One of the adhesive hopper's four legs can't reach the rim frame, because the hopper's own front wall is in the way. It has to carry that wall from below.

Its foot stands on a level 6 mm stainless pad, with a 7 mm hole on the leg's axis that vents the tube while it is welded. Straight above the leg's axis, the wall's outer face is 201 mm over the pad. The wall is 2 mm stainless sheet and leans 35° from the vertical, rising toward the front.

Hopper, pump, a full load of adhesive and four waiting tiles press down with about 2.3 kN. On an uneven frame this leg may take half of it. Wet mortar and wash water run down here every day. We need 100 a year.

The load is a plain push, at worst 1,150 N, so a short straight post is enough. It is sawn from 20 x 20 x 2 mm square tube in 304, which needs no paint under a dripping hopper and welds to the stainless wall and pad.

The foot is cut square. The top is mitred to the wall's 35° lean, so the tube meets the sheet along its whole edge and the weld has no gap to bridge. The rear side is then about 187 mm long and the front side 215 mm, with 201 mm on the axis.

With its rounded corners the tube has 134 mm² of metal, so 1,150 N gives 9 MPa, and at this length buckling is no concern. The section is chosen for welding. The mitred end also spreads the load over more of the thin wall than a square end touching at one edge would.

The part in CadQuery (millimetres):

```python
"""Right leg.

z runs up the tube's axis, and the pad's top is at z = 331. The leg's front is +x.
The wall and FRONT_LEG_AT are given in the robot's x, whose front is -x: the leg is turned half round when it is fitted.
"""

import math
import cadquery as cq

WALL = 2
DECK = (315, 325)
TROUGH_R = 58
PUMP_X = -422
PUMP_Z = 393
FRAME_TUBE = 20
LEG_PAD = 6
FRONT_LEG_AT = -590


def tube(span, wide, high, wall):
    length = span[1] - span[0]
    base = cq.Workplane("XY", origin=(0, 0, span[0]))
    outer = base.rect(wide, high).extrude(length).edges("|Z").fillet(2 * wall)
    inner = base.rect(wide - 2 * wall, high - 2 * wall).extrude(length).edges("|Z").fillet(wall)
    return outer.cut(inner)


TROUGH_LEAN = math.radians(35)


def trough_front(z):
    """The robot's x at the outer face of the hopper's leaning front wall, at height z."""
    return PUMP_X - TROUGH_R / math.cos(TROUGH_LEAN) - (z - PUMP_Z) * math.tan(TROUGH_LEAN)


LEG_BOTTOM = DECK[1] + LEG_PAD
RIGHT_LEG_TOP = PUMP_Z + (trough_front(PUMP_Z) - FRONT_LEG_AT) / math.tan(TROUGH_LEAN)

leg = tube((LEG_BOTTOM, RIGHT_LEG_TOP + 20), FRAME_TUBE, FRAME_TUBE, WALL)

top_plane = cq.Plane(
    origin=(0, 0, RIGHT_LEG_TOP),
    xDir=(0, 1, 0),
    normal=(-math.cos(TROUGH_LEAN), 0, math.sin(TROUGH_LEAN)),
)
above = cq.Workplane(top_plane).rect(4 * FRAME_TUBE, 4 * FRAME_TUBE).extrude(2 * FRAME_TUBE)

result = leg.cut(above)
```
